In a vacuum interrupter for 12 kV, two disc contacts face each other, each on its own stem. The part between stem and disc must carry the current, and must also make it circle the axis. The magnetic field along the axis then keeps the arc spread out.

- Disc: 48 mm across, with a spigot 33.9 mm across and 1.5 mm high on its back. The back lies 16 mm from the stem's shoulder.
- Stem: 24 mm across, ending in a spigot 15.9 mm across and 4.5 mm long.
- A steel ring, 25 mm outside and 9.5 mm high, stands between this part and the disc's spigot. It bears the contact force of 1,470 N.
- Current: 630 A steady, 20 kA to break. The fields of the two facing parts must add.
- Assembly: it passes a shield's mouth 55 mm wide.
- High vacuum, after a brazing furnace. 3,600 a year, two to each interrupter.

A plain copper tube would lead the current straight up and make no useful field. This cup has six slots sawn through its wall at a slope of 25°, so the current has to run round the axis to reach the disc.

The slots are 60° apart, and each spans about 70° of the wall's inside and more of its outside. They overlap, so no straight path is left from floor to rim. Turned over, the cup keeps the same hand. Two equal cups facing each other thus drive the current round the same way, and their fields add.

The slots open at the rim, and contact force on the wall would close them. That is why the steel ring stands on the 5 mm floor. The wall is 7 mm thick, and its 34 mm bore centres the disc's spigot.

The cup is turned from oxygen-free copper, which gives off little gas in vacuum. The slots are sawn afterwards, with the cup indexed by one pitch each time.

The model, in CadQuery:

```python
"""Contact cup."""

import cadquery as cq

CONTACT_D = 48
CUP_H, CUP_BORE, CUP_FLOOR, CUP_SEAT = 16, 34, 5, 16
CUP_SLOTS, CUP_SLOT_W, CUP_SLOT_SLOPE, CUP_SLOT_ROOT, CUP_SLOT_Z = 6, 1.5, 25, 14, 11.5

contact_cup = (
    cq.Workplane("XY")
    .circle(CONTACT_D / 2)
    .extrude(CUP_H)
    .faces("<Z")
    .edges()
    .fillet(2)
    .faces(">Z")
    .workplane(origin=(0, 0, CUP_H))
    .cboreHole(CUP_SEAT, CUP_BORE, CUP_H - CUP_FLOOR)
)

slot = (
    cq.Workplane("XY")
    .box(CONTACT_D, 2 * CONTACT_D, CUP_SLOT_W, centered=(False, True, True))
    .rotate((0, 0, 0), (1, 0, 0), CUP_SLOT_SLOPE)
    .translate((CUP_SLOT_ROOT, 0, CUP_SLOT_Z))
)
for i in range(CUP_SLOTS):
    contact_cup = contact_cup.cut(slot.rotate((0, 0, 0), (0, 0, 1), i * 360 / CUP_SLOTS))

result = contact_cup
```
